An indexer's dial sits in the inner ring of a thin ball bearing. This part holds that ring against the dial's shoulder from below. Depths count down from the bearing's underside.

- Dial: M220 x 2 outside thread, full from 3.5 to 14.5 mm deep; below it the hub is 211 mm across.
- Bearing: the inner ring's flat face runs from 231.6 to 243.4 mm diameter. Cage and outer ring must stay free.
- The housing's bore is 259 mm here. Rollers begin 49 mm down.
- The dial starts and stops 58 times a minute. The part must not work loose, yet must come off without harm to the thread when the bearing is changed.
- Worst load: a tilting moment of 2,000 N m on the dial.
- Oil mist, up to 50 °C.
- Fitted on the bench, before the dial goes into the housing.
- Quantity: 300 a year.

A ring nut suits this place: it pulls evenly all round and needs no room for screws beside the bearing. The outside is 244 mm with a 0.5 mm chamfer, so it bears on the inner ring only, over a band 5.7 mm wide.

Tilt loads that band most on one side: 2,000,000 / (π x 118.65²) = 45 N per mm of circumference, or 8 MPa. C45 carries that easily.

The 16 mm thickness covers the whole thread. Three M6 holes for locking screws come in from the rim 9 mm from the clamping face, which is the middle of the dial's thread. With brass-tipped screws they lock the ring and spare the thread. Three blind 6 mm holes between them take a pin spanner.

The blank is laser cut from plate, since a solid bar would mostly become chips. Thread and clamping face are turned in one chucking; if they were out of square, the ring would tilt the bearing.

The part in FreeCAD (millimetres):

```python
"""Clamp ring. Screws onto the dial; z = 0 bears on the output bearing. Three set screws lock it on the thread."""

import FreeCAD as App
import Part
from FreeCAD import Vector

EDGE = 0.5
CLAMP_SCREW = (6, 10)
HUB_R = 105.5
CLAMP_D, CLAMP_T, CLAMP_THREAD, SPANNER_HOLE = 244, 16, (220, 2), (6, 6)  # the clamp ring is a lock nut, M220 x 2
CLAMP_Z = 9  # its set screws and spanner holes, from the clamping face
OVERLAP = 1  # the drills start this far outside the rim


def turned(*points):
    """Revolves an outline of (radius, z) about z."""
    outline = [Vector(x, 0, z) for x, z in points]
    face = Part.Face(Part.makePolygon(outline + outline[:1]))
    return face.revolve(Vector(0, 0, 0), Vector(0, 0, 1), 360)


def drills(start, d, depth):
    """Three radial drills that go in from the rim to the given depth."""
    drill = Part.makeCylinder(d / 2, depth + OVERLAP, Vector(CLAMP_D / 2 - depth, 0, CLAMP_Z), Vector(1, 0, 0))
    return [drill.rotated(Vector(0, 0, 0), Vector(0, 0, 1), start + 120 * k) for k in range(3)]


r, bore = CLAMP_D / 2, CLAMP_THREAD[0] / 2
ring = turned((bore + EDGE, 0), (r - EDGE, 0), (r, EDGE), (r, CLAMP_T - 1), (r - 1, CLAMP_T), (bore + EDGE, CLAMP_T), (bore, CLAMP_T - EDGE), (bore, EDGE))
ring = ring.cut(drills(0, CLAMP_SCREW[0], r - HUB_R) + drills(60, *SPANNER_HOLE))

result = ring
Part.show(result)
```
